- Upper floor plate of a quadcopter frame for build classes: covers the arm roots and runs back to the tail.
- Datum: flight board centre, x forward. Four arms are clamped under it by M3 screws from below. Those at (±23.4, ±14) pass through into posts; those at (±19.6, ±5.8) must find a thread here.
- The flight board needs M2 threads on a 20 x 20 mm square. Its screws come from below, through a lock plate that sits under this plate between the arm roots.
- A video transmitter sits at x -48.3, on 25.5 x 25.5 mm with M1.6 or 20 x 20 mm with M2.
- M2 tail posts stand at (-68.8, ±10).
- Leads or cable ties must pass behind the clamp.
- Each arm brings in 280 N·mm at full thrust and 2,800 N·mm in a drop.
- Live joints may touch it. Under 8 g, cheap, indoors.
- Quantity: 1,000 a year.

Live joints rule out metal and carbon sheet, and price rules out glass-epoxy, so this is 2 mm phenolic laminate, routed flat.

Threads cut in 2 mm of laminate would wear out in a class. I bore eight holes for steel press nuts instead: 4.25 mm for M3 at the arm roots and 3.75 mm for M2 under the flight board. The screws come from below and pull the nuts into the plate.

At the tail, four 1.7 mm holes take the wide transmitter. The narrow one gets slots 2.1 mm wide that run inward from its 20 mm square. Under each board the windows leave a diagonal cross, which keeps material between the screws and takes out mass. Two 5.8 mm holes behind the clamp pass leads or ties. Thrust is a small load here; the drop remains to be tested on a clamped set.

The part in build123d (millimetres):

```python
"""Rear plate."""

from math import cos, radians, sin
from build123d import *

PLATE = 2
M2, M3 = 2, 3
CLEARANCE = {M2: 2.2, M3: 3.2}  # ISO 273, fine
M2_SLOT = 2.1
NUT_HOLE = {M2: 3.75, M3: 4.25}  # KF2 mounting holes of 3.73 and 4.22, +0.08
MID_POST = (23.4, 14)
TAIL_POST = (-68.8, 10)
STACK = 20  # 20 x 20 flight stack
VTX_X = -48.3
VTX_WIDE, VTX_WIDE_HOLE = 25.5, 1.7  # 25.5 x 25.5 video transmitter with M1.6 screws (DJI O3)
VTX_NARROW, VTX_SLOT = 20, 2  # 20 x 20 video transmitter with M2 screws, in slots that run inward
LEAD_HOLE, LEAD_HOLE_AT = 5.8, (-30.7, 4.6)
WAIST_Y = 11.5
ARM_ANGLE = 65
ROOT_PITCH = 9
TAIL_END = [(-71.4, 13.4, 2.6), (-72.2, 7.9, 2.6), (-64.9, 5.2, 4), (-64.6, 0, 30)]
WAIST_FRONT = [(23.2, 18.9, 4.5), (14.5, 13.4, 6), (9.2, 14.8, 4.5), (4.5, WAIST_Y, 9)]
WAIST = WAIST_FRONT + [(-x, y, r) for x, y, r in reversed(WAIST_FRONT)]
CLAMP_END = [(24.5, 0, 8), (28.2, 7.5, 4), (29.8, 15.2, 1.5)]
REAR_EDGE = [*CLAMP_END, *WAIST, (-30, 15.1, 5), (-37, 15.1, 2.5), (-40, 12.4, 2.5), (-45.2, 12.4, 2), (-46.8, 11, 2), (-49.8, 11, 2),
             (-51.4, 12.4, 2), (-57.2, 12.4, 2.5), (-60.8, 16.1, 2.5), (-64.5, 12.8, 5), *TAIL_END]
SIDE_WINDOW = [(0, 2.2, 1.7), (6.6, 8.6, 1.7), (-6.6, 8.6, 1.7)]
STACK_WINDOW = [(13, 0, 10), (12.6, 3.6, 1.7), (6, 3.6, 3), (2.2, 0, 1.8)]
VTX_WINDOW = [(11.3, 0, 20), (10.8, 5, 1.8), (7.2, 5, 3), (2.1, 0, 2)]
VTX_SIDE_WINDOW = [(0, 2.2, 1.5), (5.2, 7.4, 1.5), (-5.2, 7.4, 1.5)]


def along_arm(reach):
    """The point on the front left arm's axis that lies so far outside its bolt."""
    return MID_POST[0] + reach * cos(radians(ARM_ANGLE)), MID_POST[1] + reach * sin(radians(ARM_ANGLE))


def pair(x, y):
    return [(x, y), (x, -y)]


def four(x, y):
    return pair(x, y) + pair(-x, y)


def both_sides(half):
    return half + [(x, -y, r) for x, y, r in reversed(half) if y]


def outline(corners):
    with BuildSketch() as shape:
        with BuildLine():
            FilletPolyline([(x, y) for x, y, _ in corners], radius=[r for _, _, r in corners], close=True)
        make_face()
    face = shape.face()
    return face if face.normal_at().Z > 0 else -face


ROOT_NUT = along_arm(-ROOT_PITCH)
STACK_HOLES = four(STACK / 2, STACK / 2)


def cross_windows(end_window, side_window):
    """Four windows that leave a diagonal cross under a board."""
    with BuildSketch() as windows:
        with PolarLocations(0, 2):
            add(outline(both_sides(end_window)))
            add(outline(side_window))
    return windows.sketch


with BuildPart() as plate:
    with BuildSketch():
        add(outline(both_sides(REAR_EDGE)))
        add(cross_windows(STACK_WINDOW, SIDE_WINDOW), mode=Mode.SUBTRACT)
        with Locations((VTX_X, 0)):
            add(cross_windows(VTX_WINDOW, VTX_SIDE_WINDOW), mode=Mode.SUBTRACT)
            with GridLocations(VTX_NARROW - VTX_SLOT, VTX_NARROW, 2, 2):
                SlotCenterToCenter(VTX_SLOT, M2_SLOT, mode=Mode.SUBTRACT)
    extrude(amount=PLATE)
    with Locations((VTX_X, 0)), GridLocations(VTX_WIDE, VTX_WIDE, 2, 2):
        Hole(VTX_WIDE_HOLE / 2)
    with Locations(pair(*LEAD_HOLE_AT)):
        Hole(LEAD_HOLE / 2)
    with Locations(pair(*TAIL_POST)):
        Hole(CLEARANCE[M2] / 2)
    with Locations(four(*MID_POST)):
        Hole(CLEARANCE[M3] / 2)
    with Locations(four(*ROOT_NUT)):
        Hole(NUT_HOLE[M3] / 2)
    with Locations(STACK_HOLES):
        Hole(NUT_HOLE[M2] / 2)

result = plate.part
```
